Outer half of a gear motor's case, 12,000 a year. It closes the gears in, carries the output shaft and clasps half the motor.

Datum: the shaft's axis on the joint face; x toward the motor, z outward.
- Shaft 5.44 mm at the outer wall; its collar's top is at z 7.8.
- Steel pin, 2 mm, at x 11.15, ending at z 9.8. The gear on it ends at z 7.6.
- Gears reach 9.3 mm from the shaft and 7.3 mm from the pin.
- Motor along x, face at x 25.8: nose 6 mm, can 20 mm with flats 15 mm apart.
- Cross screws, 2.9 mm, at (20.4, ±8.75).
- The other half has 1.5 x 2 mm pegs at (-8.3, ±8.3) and (7.2, ±9.3), and takes 1.7 x 13 mm screws at (22.9, ±5.2).
- A bracket lies flat on the outside at z 9.4; beside the pin it begins at x 13.4. Decks pass at y 11.7 and -12.3, or at -11.7 and 12.3 where the case is fitted the other way up.
- A strap hooks on at x 31.2.
- The wheel's 8 mm hub begins at z 10.3, its rim at z 16.

Bearing load: 46 N at worst.

Shaft, pin and screws lie along z, so one ABS moulding drawn that way forms gear room, bearing and screw seats.

The walls are 1.4 mm. The shaft runs directly in the outer wall with 0.15 mm of play: 46 / (1.4 x 5.4) = 6 MPa, and only while someone leans on the car.

The pin ends 0.4 mm beyond the outer face, so its boss has to stand out. I carry it on to z 11.4, where it also serves as a locating stud and as the place for the gate. Inside, the boss stops 0.2 mm above the gear.

A half collar runs to x 37 round the can, and the nose sits in a close bore that sets the first gear mesh. The lug for the strap stands 1.3 mm high, with a square front and a sloping back.

Pillars round the pegs and screws meet the other half at the joint. The screw heads sink into counterbores, so the bracket lies flat. The case is 22.8 mm high, which clears both decks.

The part in OpenSCAD (millimetres):

```openscad
// Gearbox cover.

$fn = 96;
eps = 0.01;

FINE_DRAFT = 0.55;
CASE_SCREW = [1.7, 13];
CASE_W = 18.8;
CASE_H = 22.8;
CASE_WALL = 1.4;
CASE_CORNER = 4.5;
CASE_FRONT = -11.2;
CASE_BACK = 25.8;
COLLAR_END = 37;
COLLAR_WALL = 1.1;
CROSS_X = 20.4;
CROSS_PITCH = 17.5;
CROSS_D = 3.1;
CASE_SCREW_X = 22.9;
CASE_SCREW_Y = 5.2;
CASE_SCREW_SEAT = 7.6;
PEGS = [[-8.3, 8.3], [7.2, 9.3]];  // on both sides
PEG_D = 1.5;
PEG_H = 2;
PEG_PLAY = 0.15;
TAB_L = 4.8;
TAB_W = 5;
TAB_T = 1.3;
TAB_HOLE = 2.6;
LUG_X = 31.2;
LUG_L = 3;
LUG_W = 5;
LUG_H = 1.3;
SHAFT_D = 5.4;
SHAFT_L = 36.6;
FLAT_L = 8;
// shut in between two blind bosses
PIN_D = 2;
PIN_L = 18;
PIN_FOOT = -8.2;
PIN_PLAY = 0.05;
// on the diameter
RUNNING_PLAY = 0.15;
NOSE_PLAY = 0.04;
// between the gears of a stack, and over its top
GEAR_GAP = 0.05;
END_PLAY = 0.2;
MODULE = 0.5;
CROWN_PINION = [9, 0.4];
IDLER_WHEEL = [36, -0.4];
MESH_CLOSING = 0.1;  // under load the plays of pin, bores and shaft part the gears by 0.2
PIN_X = MODULE * (CROWN_PINION[0] + IDLER_WHEEL[0]) / 2 - MESH_CLOSING;
IDLER_TOP = 5.35;
DOUBLE_TOP = 7.6;
OUTPUT_BACK = IDLER_TOP + GEAR_GAP;
CAN_D = 20;
CAN_FLATS = 15;
NOSE_D = 6;
CASE_FLOOR = CASE_W / 2 - CASE_WALL;
COLLAR_Z = CAN_FLATS / 2 + 0.1 + COLLAR_WALL;

module both_sides(points) {
    for (p = points, s = [1, -1])
        translate([p[0], s * p[1], 0]) children();
}

// The output shaft tapers by its draft from the gear to both ends.
function shaft_radius(z) =
    SHAFT_D / 2 + (SHAFT_L / 2 - FLAT_L - (z > OUTPUT_BACK ? z : -z)) * tan(FINE_DRAFT);

// Half section of a drafted corner post, with its top edge rounded.
module corner_profile(r, h, rounding, below) {
    steps = rounding > 0 ? 12 : 0;
    x = r - (h - rounding) * tan(FINE_DRAFT) - rounding / cos(FINE_DRAFT);
    polygon(concat(
        [[0, -below], [r + below * tan(FINE_DRAFT), -below]],
        [for (i = [0:steps])
            let (a = FINE_DRAFT + (90 - FINE_DRAFT) * i / max(steps, 1))
            [x + rounding * cos(a), h - rounding + rounding * sin(a)]],
        [[0, h]]
    ));
}

// The drafted case outline: round corners in front, sharp ones at the back.
module case_block(inset, h, rounding = 0, below = 0) {
    r = CASE_CORNER - inset;
    y = CASE_H / 2 - CASE_CORNER;
    hull() {
        both_sides([[CASE_FRONT + CASE_CORNER, y]])
            rotate_extrude() corner_profile(r, h, rounding, below);
        both_sides([[CASE_BACK - CASE_CORNER, y]])
            rotate(45) scale([sqrt(2), sqrt(2), 1])
                rotate_extrude($fn = 4) corner_profile(r, h, rounding, below);
    }
}

// The motor's flat-sided outline, grown all round.
module can_section(grow) {
    intersection() {
        circle(CAN_D / 2 + grow, $fn = 192);
        square([CAN_D + 4, CAN_FLATS + 2 * grow], center = true);
    }
}

module collar() {
    difference() {
        intersection() {
            translate([CASE_BACK - 0.5, 0, 0]) rotate([90, 0, 90])
                linear_extrude(COLLAR_END - CASE_BACK + 1) can_section(0.1 + COLLAR_WALL);
            rotate([90, 0, 0]) linear_extrude(2 * CASE_H, center = true)
                polygon([[0, 0], [COLLAR_END, 0], [COLLAR_END - CASE_W / 2 * tan(3), CASE_W / 2], [0, CASE_W / 2]]);
        }
        translate([CASE_BACK - 1, 0, 0]) rotate([90, 0, 90])
            linear_extrude(COLLAR_END) can_section(0.1);
    }
}

module room() {
    difference() {
        case_block(CASE_WALL, CASE_FLOOR, rounding = 0.4, below = eps);
        // pillars for the cross screws, the case screws and the pegs
        for (pillar = [
            [[[CROSS_X, CROSS_PITCH / 2]], CROSS_D / 2 + 1.1],
            [[[CASE_SCREW_X, CASE_SCREW_Y]], 2.5],
            [[[CASE_BACK - 2.2, CROSS_PITCH / 2]], 2.2],
            [PEGS, PEG_D / 2 + 1.1]
        ])
            both_sides(pillar[0]) translate([0, 0, -2 * eps])
                cylinder(h = CASE_FLOOR + 4 * eps, r1 = pillar[1], r2 = pillar[1] + 0.08);
    }
}

// From the joint face upward: gear room, motor collar, strap lug, end tab and cross holes.
module case_shell() {
    difference() {
        union() {
            difference() {
                union() {
                    case_block(0, CASE_W / 2);
                    collar();
                }
                room();
            }
            linear_extrude(TAB_T) difference() {
                translate([CASE_FRONT - TAB_L / 2 + 0.25, 0])
                    offset(r = 0.4) square([TAB_L + 0.5 - 0.8, TAB_W - 0.8], center = true);
                translate([CASE_FRONT - TAB_L / 2, 0]) circle(d = TAB_HOLE);
            }
            rotate([90, 0, 0]) linear_extrude(LUG_W, center = true)
                polygon([
                    [LUG_X, COLLAR_Z - 0.2],
                    [LUG_X + LUG_L, COLLAR_Z - 0.2],
                    [LUG_X + LUG_L, COLLAR_Z],
                    [LUG_X + 0.9, COLLAR_Z + LUG_H],
                    [LUG_X, COLLAR_Z + LUG_H]
                ]);
        }
        // seat of the motor's nose
        translate([CASE_BACK - CASE_WALL / 2, 0, 0]) rotate([90, 0, 90])
            cylinder(h = CASE_WALL + 0.4, d = NOSE_D + NOSE_PLAY, center = true);
        both_sides([[CROSS_X, CROSS_PITCH / 2]]) translate([0, 0, -eps])
            cylinder(h = CASE_W / 2 + 2 * eps, r1 = CROSS_D / 2 + 0.1, r2 = CROSS_D / 2);
    }
}

module cover() {
    difference() {
        union() {
            case_shell();
            // the pin's boss, which stands out as a locating stud
            translate([PIN_X, 0, DOUBLE_TOP + END_PLAY])
                cylinder(h = CASE_W / 2 + 2 - DOUBLE_TOP - END_PLAY, r1 = 2.1, r2 = 2);
        }
        cylinder(h = CASE_W, r = shaft_radius(CASE_FLOOR) + RUNNING_PLAY / 2);
        translate([PIN_X, 0, DOUBLE_TOP + END_PLAY - eps])
            cylinder(h = PIN_FOOT + PIN_L + 0.3 - DOUBLE_TOP - END_PLAY + eps, d = PIN_D + PIN_PLAY);
        both_sides(PEGS) translate([0, 0, -eps])
            cylinder(h = PEG_H + 0.5 + eps, r1 = (PEG_D + PEG_PLAY) / 2 + 0.03, r2 = (PEG_D + PEG_PLAY) / 2);
        both_sides([[CASE_SCREW_X, CASE_SCREW_Y]]) {
            translate([0, 0, -eps]) cylinder(h = CASE_W / 2, r = CASE_SCREW[0] / 2 + 0.15);
            translate([0, 0, CASE_SCREW_SEAT])
                cylinder(h = CASE_W / 2 - CASE_SCREW_SEAT + eps, r = CASE_SCREW[0] + 0.05);
        }
    }
}

cover();
```
